The right half of a toy robot's pelvis carries one swinging leg and closes on a left half at the midplane; 100,000 are needed a year. From the hip axis: a 4 mm steel hip pin lies on it and a second 4 mm pin 15 mm behind, both fixed here; the leg may pull outward with 90 N. The thigh's flat face is 25.1 mm from the midplane, and its groove, 15.2 to 19.8 mm from the axis and 48° long, centred 45° below straight ahead, must stop the leg at 10° each way. A rocker 3 mm thick turns on a vertical 4 mm stub, 12 below, and reaches out into the thigh. A spring, 5.5 x 14 mm, lies crosswise 10.5 ahead of the stub and pushes outward with up to 42 N. A 4 mm ball on the thigh's rod swings through the side wall 16.5 ahead. A cable plug 5.6 mm across must pass too. Above, the torso's floor, about 3 mm thick with its underside 17 up, has edges 17.6 ahead and 18.1 behind.

Most of this part is holes and seats that face sideways, so an ABS half shell pulled sideways forms nearly all of them directly. Its side lies 24.7 mm from the midplane, 0.4 short of the thigh.

Each pin sits in a boss 12.7 mm long. Only the outer 5 mm is a straight press fit; the rest is drafted. The bosses end 12 mm from the midplane, which leaves room inside for a pin's head, so that a pull on the leg bears on the boss and not on the press fit. Webs tie the bosses to the screw posts.

A lug 28° long stands in the thigh's groove of 48°, which leaves 10° each way. Two shelves guide the rocker and hold half of the spring's pocket. The spring tries to open the seam, so one of the three screws sits 7 mm from its axis. Jaws at the top grip the torso's floor front and rear. A 7 mm hole passes the plug.

The model, in CadQuery:

```python
"""Pelvis right. X points backward, Y up and Z to the robot's left. The midplane is Z = 0, and the hip axis runs along Z through X = -2, Y = 180."""

import math
import cadquery as cq

WALL = 1.6
COVE = WALL / 2  # the radius inside a corner between walls
DRAFT, RIB_DRAFT, TUBE_DRAFT, END_TAPER = 1.0, 0.75, 1.5, 4
SHUT_OFF = 3  # the lean of an opening's edge, where cavity and core shut on each other
PLAY = 0.2  # on the diameter, at moulded pivots

SCREW_CLEAR, SCREW_WELL, SCREW_SPIGOT = 2.9, 5.4, 4.4  # diameters for a 2.6 mm pan-head tapping screw
SEAT = 2.8  # a screw's head lies this far from the seam
SPIGOT = 1.0  # a boss enters the other half this far
HIP = (-2, 180)
STRIDE = 10
LINK_OFFSET = 15  # the second pin, which carries a link, lies this far behind the hip pin
PELVIS_HALF, PELVIS_R, WAIST = 24.7, 21, 197
PELVIS_NOSE = (-8, 20, 165, 174.6)  # X of its middle, radius, bottom, top
PELVIS_SCREWS = [(-1, 192.5), (9, 169), (-10.5, 175)]  # the third holds the seam shut against the centring spring
LEG_PIN_TIGHT = 3.95
LEG_PIN_LOOSE = 4.1
HIP_GRIP = 5
HIP_BOSS = 12
LINK_TOP = (HIP[0] + LINK_OFFSET, HIP[1])
WIRE_HOLE, WIRE_HOLE_D = (-9.5, 186), 7  # it passes the motor lead's JST GH plug, 5.6 across corners
HIP_LUG, HIP_LUG_AT, HIP_LUG_SPAN, HIP_LUG_HIGH = (15.5, 19.5), 225, 28, 4.5  # it stops the stride together with the link's pin
PELVIS_NECK, NECK_PAD, TORSO_FLOOR = (-18.5, 15), 1, 2.6  # where it enters the torso; how much thicker its walls are there, and the thickness of the floor that they grip, less 0.3
ROCKER_AT = (HIP[0], 168)
ROCKER_THICK = 3
ROCKER_TAIL = 10.5
CENTRING_SPRING = (5.5, 1, 14)  # outside, wire, fitted length
HIP_LEVER = 16.5
ROD_BALL = 4


def corners(points, fill):
    """An outline's corners, the ways of its sides, the angle at each corner and how far its radius reaches along the sides."""
    at, n = [complex(*p[:2]) for p in points], len(points)
    sides = [at[(k + 1) % n] - at[k] for k in range(n)]
    bends = [sides[k] / sides[k - 1] for k in range(n)]
    turns = [math.atan2(bend.imag, bend.real) for bend in bends]
    reach = [(p[2] if len(p) > 2 else 0) * math.tan(abs(turn) / 2) for p, turn in zip(points, turns)]
    room = [min(1, fill * abs(sides[k]) / (reach[k] + reach[(k + 1) % n] or 1e-9)) for k in range(n)]
    return at, [s / abs(s) for s in sides], turns, [reach[k] * min(room[k - 1], room[k]) for k in range(n)]


def inset(points, by, least=0.3):
    """The outline moved inward, by one amount or by one for each side; round corners keep the radius least."""
    at, ways, turns, reach = corners(points, 0.92)
    by, hand, out = by if isinstance(by, list) else [by] * len(at), math.copysign(1, sum(turns)), []
    for k, turn in enumerate(turns):
        mean, skew = (by[k - 1] + by[k]) / 2, (by[k - 1] - by[k]) / 2
        slide = skew * hand / math.sin(turn / 2) if abs(turn) > 0.5 else 0
        halfway = complex(math.cos(turn / 2), math.sin(turn / 2))
        p = at[k] + ways[k - 1] * halfway * complex(slide, hand * mean / math.cos(turn / 2))
        radius = reach[k] and max(reach[k] / math.tan(abs(turn) / 2) - mean * math.copysign(1, turn * hand), least)
        out.append((p.real, p.imag, radius))
    return out


def outline(points, plane):
    """The lines and arcs through the corners, drawn as a closed wire on a workplane."""
    at, ways, turns, reach = corners(points, 0.99)
    first = at[0] - ways[-1] * reach[0]
    line = plane.moveTo(first.real, first.imag)
    for k, turn in enumerate(turns):
        start, end, following = at[k] - ways[k - 1] * reach[k], at[k] + ways[k] * reach[k], (k + 1) % len(at)
        if reach[k]:
            middle = (start + end) / 2 - 1j * (end - start) / 2 * math.tan(turn / 4)
            line = line.threePointArc((middle.real, middle.imag), (end.real, end.imag))
        goal = at[following] - ways[k] * reach[following]
        line = line.lineTo(goal.real, goal.imag)
    return line.close()


def rect(x0, x1, y0, y1):
    return [(x0, y0), (x1, y0), (x1, y1), (x0, y1)]


def polar(centre, r, angle):
    return centre[0] + r * math.cos(math.radians(angle)), centre[1] + r * math.sin(math.radians(angle))


def flattened(solid):
    """A ruled loft with true planes for its flat sides."""
    def straight(edge):
        return abs(edge.Length() - (edge.endPoint() - edge.startPoint()).Length) < 1e-4

    def flat(face):
        return face.geomType() == "BSPLINE" and all(straight(edge) for edge in face.Edges())

    faces = [cq.Face.makeFromWires(face.outerWire()) if flat(face) else face for face in solid.Faces()]
    return cq.Solid.makeSolid(cq.Shell.makeShell(faces))


def slab(points, z0, z1, t=0, draft=DRAFT, true_at=0):
    """An extrusion that narrows toward z1 by its draft, t inside the outline, which is true at Z = true_at."""
    slope = math.copysign(1, z1 - z0) * math.tan(math.radians(draft))
    rings = [outline(inset(points, t + (z - true_at) * slope), cq.Workplane("XY", origin=(0, 0, z))).val() for z in (z0, z1)]
    return flattened(cq.Solid.makeLoft(rings, True))


def post(at, d, z0, z1, draft=DRAFT, lead=0):
    """A boss or a core pin: d across at its tip z0, and wider toward z1. A lead widens its mouth at z0."""
    way, r = math.copysign(1, z1 - z0), d / 2
    tip = [(r + lead, z0), (r, z0 + way * lead)] if lead else [(r, z0)]
    line = [(0, z0), *tip, (r + abs(z1 - z0) * math.tan(math.radians(draft)), z1), (0, z1)]
    return cq.Workplane("XZ", origin=(*at, 0)).polyline(line).close().revolve(360, (0, 0, 0), (0, 1, 0)).val()


def hole(at, d, z0, z1, lead=0):
    """A straight bore with its mouth, and a lead-in, at z0."""
    return post(at, d, z0, z1, 0, lead)


def arc_slot(centre, r, start, end, wide, z0, z1):
    """A curved slot for a peg that swings from the angle start to end."""
    outer, inner, middle = r + wide / 2, r - wide / 2, (start + end) / 2
    return (
        cq.Workplane("XY", origin=(0, 0, z0))
        .moveTo(*polar(centre, outer, start))
        .threePointArc(polar(centre, outer, middle), polar(centre, outer, end))
        .threePointArc(polar(polar(centre, r, end), wide / 2, end + 90), polar(centre, inner, end))
        .threePointArc(polar(centre, inner, middle), polar(centre, inner, start))
        .threePointArc(polar(polar(centre, r, start), wide / 2, start - 90), polar(centre, outer, start))
        .close()
        .extrude(z1 - z0)
        .val()
    )


def sector(centre, radii, middle, span, z0, z1, draft=DRAFT):
    """A stretch of a ring about the angle middle, which narrows toward z1 by its draft."""
    def ring(z):
        t = abs(z - z0) * math.tan(math.radians(draft))
        inner, outer = [[polar(centre, r, middle + way * (span / 2 - math.degrees(t / r))) for way in (-1, 0, 1)] for r in (radii[0] + t, radii[1] - t)]
        return (
            cq.Workplane("XY", origin=(0, 0, z))
            .moveTo(*outer[0])
            .threePointArc(outer[1], outer[2])
            .lineTo(*inner[2])
            .threePointArc(inner[1], inner[0])
            .close()
            .val()
        )
    return cq.Solid.makeLoft([ring(z0), ring(z1)], True)


def beyond(z):
    """All that lies on the far side of the height z."""
    return cq.Workplane("XY", origin=(0, 180, z)).rect(200, 200).extrude(100).val()


def boss(at, d, tip, draft=RIB_DRAFT):
    """A round pad that runs from Z = tip into the wall."""
    return post(at, d, tip, tip - 70, draft)


def rib(points, tip):
    """A rib that runs from Z = tip into the wall, and thickens on the way."""
    return slab(points, tip - 40, tip, draft=RIB_DRAFT, true_at=tip)


def web(a, b, tip, thick=1.4):
    """A straight rib from a to b."""
    a, b = complex(*a), complex(*b)
    way = (b - a) / abs(b - a) * thick / 2
    return rib([(p.real, p.imag) for p in (a - way - 1j * way, b + way - 1j * way, b + way + 1j * way, a - way + 1j * way)], tip)


def pelvis_outline(r):
    """The lower corners of the pelvis, round about the hip."""
    return [(*polar(HIP, r / math.cos(math.pi / 8), 202.5 + 45 * k), r) for k in range(4)]


def pelvis_nose(t):
    """The round nose, with tapered ends, t inside its surface."""
    x, r, low, high = PELVIS_NOSE
    rise = math.tan(math.radians(END_TAPER))
    line = [(0, low - rise * (r - 5)), (r - 5, low), (r, low + 3, 3), (r, high), (0, high + rise * r)]
    line = [(round(p[0], 9), *p[1:]) for p in inset(line, [t, t, t, t, 0])]
    return outline(line, cq.Workplane("ZY", origin=(x, 0, 0))).revolve(360, (0, 0, 0), (0, 1, 0)).val()


def pelvis_skin(t):
    front, rear, rim = *PELVIS_NECK, WAIST + 10
    top = [(HIP[0] + PELVIS_R, WAIST - 3.5), (rear, WAIST - 0.1), (rear, rim), (front, rim), (front, WAIST - 0.6), (HIP[0] - PELVIS_R, WAIST - 3.5)]
    body = slab([*pelvis_outline(PELVIS_R), *top], 2 + t, t - PELVIS_HALF, t)
    if t == WALL:
        body = cq.Workplane(obj=body).faces("<Z").edges().fillet(COVE).val()
    return body.fuse(pelvis_nose(t).cut(beyond(1.2 + t)).clean()).clean()


def pits(t):
    """The wells for the screws' heads, t outside their surface."""
    return [post(at, SCREW_WELL + 1.5 * t, 1.4 * t - SEAT, -70, RIB_DRAFT) for at in PELVIS_SCREWS]


def waist_jaw(wall, way, ledge):
    """It stiffens the pelvis's neck, and holds the torso's floor between a ledge and a lip"""
    lip, reach = TORSO_FLOOR + 0.45, NECK_PAD + 2.2
    line = [(-0.8, -1.2), (reach, -3.6), (reach, ledge), (NECK_PAD, ledge), (NECK_PAD, lip), (reach, lip), (reach, lip + 1.75), (-0.8, lip + 1.75)]
    return slab([(wall + way * out, WAIST + up) for out, up in line], 0, -20, draft=RIB_DRAFT)


SPRING_AT = (ROCKER_AT[0] - ROCKER_TAIL, ROCKER_AT[1])

(x, y), slot = ROCKER_AT, ROCKER_THICK / 2 + 0.48
side, wall = -(PELVIS_HALF + 0.01), -(PELVIS_HALF - WALL - COVE)
shelves = [rib(rect(x - 14.5, x + 4, *sorted((y + way * slot, y + way * (slot + 2.4)))), 1) for way in (1, -1)]
upper, lower, _ = PELVIS_SCREWS
braces = [
    *(web(a, b, -(HIP_BOSS + 0.5)) for a, b in ((HIP, upper), (LINK_TOP, upper), (LINK_TOP, lower), (HIP, LINK_TOP))),
    web(LINK_TOP, polar(LINK_TOP, 8, 0), -(HIP_BOSS + 0.8), 4),
    *(web(at, polar(at, 22, angle), -2) for at, angle in ((upper, 0), (lower, 0), (lower, 270))),
]
pin_bosses = [boss(at, 7.2, -HIP_BOSS, TUBE_DRAFT) for at in (HIP, LINK_TOP)]

# The skin less the room inside, which leaves the ribs and bosses. It is trimmed at the seam.
opening = slab(rect(-40, 40, WAIST + TORSO_FLOOR + 2.3, WAIST + 15), 7, -40, draft=SHUT_OFF)
room = pelvis_skin(WALL).fuse(opening).clean()
room = room.cut(*pits(WALL)).clean()
room = room.cut(*pin_bosses, *shelves, *braces).clean()
part = pelvis_skin(0).cut(room, *pits(0)).clean()
part = part.cut(beyond(0)).clean()
for at in PELVIS_SCREWS:
    part = part.cut(hole(at, SCREW_CLEAR, 1, -(SEAT + 1)), hole(at, SCREW_SPIGOT + PLAY, 0.1, -SPIGOT, 0.6)).clean()

part = part.fuse(waist_jaw(PELVIS_NECK[0], -1, -0.5), waist_jaw(PELVIS_NECK[1], 1, -0.1)).clean()
part = part.fuse(sector(HIP, HIP_LUG, HIP_LUG_AT, HIP_LUG_SPAN, -(PELVIS_HALF - 0.5), -(PELVIS_HALF + 0.4 + HIP_LUG_HIGH))).clean()
for at in (HIP, LINK_TOP):
    part = part.cut(
        hole(at, LEG_PIN_TIGHT, side, -(PELVIS_HALF - HIP_GRIP)),
        post(at, LEG_PIN_TIGHT, -(PELVIS_HALF - HIP_GRIP), -(HIP_BOSS - 1), 0.6),
        post(at, LEG_PIN_TIGHT, -(HIP_BOSS + 0.4), -(HIP_BOSS - 0.1), 45),
    ).clean()
part = part.cut(hole(WIRE_HOLE, WIRE_HOLE_D, side, wall)).clean()

lever_slot = arc_slot(HIP, HIP_LEVER, 180 - STRIDE - 1, 180 + STRIDE + 1, ROD_BALL + 0.2, wall, side)
rocker_end = cq.Workplane("XY", origin=(x, y, side)).rect(9.6, 2 * (slot - 0.36)).extrude(3.01).val()
part = part.cut(lever_slot, rocker_end).clean()

rocker_pin = cq.Workplane("XZ", origin=(x, y + 5, 0)).circle(LEG_PIN_LOOSE / 2).extrude(10).val()
part = part.cut(rocker_pin, post(SPRING_AT, CENTRING_SPRING[0] + 0.3, -CENTRING_SPRING[2] / 2, 1)).clean()

result = cq.Workplane(obj=part)
```
